- Keeps a swinging lock hook centred on its pin between two steel bars; one sits on each side.
- Datum: mid-plane of the hook. Bars' inner faces: ±26 mm. Hook: 15 mm thick.
- Pin: 14 mm. The hook turns on a bronze bush of 16 mm outside diameter, flush with its faces; the hook's eye is 26 mm across.
- The hook should have about 0.8 mm of end play in all.
- Free radius round the pin: 13 mm.
- Load: only the hook's weight along the pin. The hook swings 30° in 2.5 s, twice a cycle.
- Warm, dry, not reachable for oiling.
- 6,000 a year.

This piece only fills a gap, so it should cost one saw cut. Stock tube in brass C260 serves: it rubs on the steel hook and bars without galling and needs no oil at this load.

The length follows from the gap. Between the bars there are 52 mm; less the 15 mm hook and 0.8 mm of play, two spacers share 36.2 mm, or 18.1 mm each.

Tube of 18 mm with a 1.5 mm wall has a 15 mm bore, which slips over the 14 mm pin with 0.5 mm all round. Its end face runs from 15 to 18 mm in diameter, so it overlaps both the bush and the steel round it. That also stops the bush from creeping out of the hook. The ends are tumbled to take off the saw's burr.

CAD program (FreeCAD, mm):

```python
"""Hook spacer. z = 0 is its end next to the hook, 7.9 mm from the hook's mid-plane."""

import FreeCAD as App
import Part
from FreeCAD import Vector

PLATE_T = 8
BEAM_HALF = 34
BAR_IN = BEAM_HALF - PLATE_T
HOOK_T = 15
SPACER_D, SPACER_WALL, SPACER_L = 18, 1.5, BAR_IN - HOOK_T / 2 - 0.4


def rod(d, start, end):
    """A round along z."""
    return Part.makeCylinder(d / 2, abs(end - start), Vector(0, 0, min(start, end)))


bore = SPACER_D - 2 * SPACER_WALL

result = rod(SPACER_D, 0, SPACER_L).cut(rod(bore, 0, SPACER_L))
Part.show(result)
```
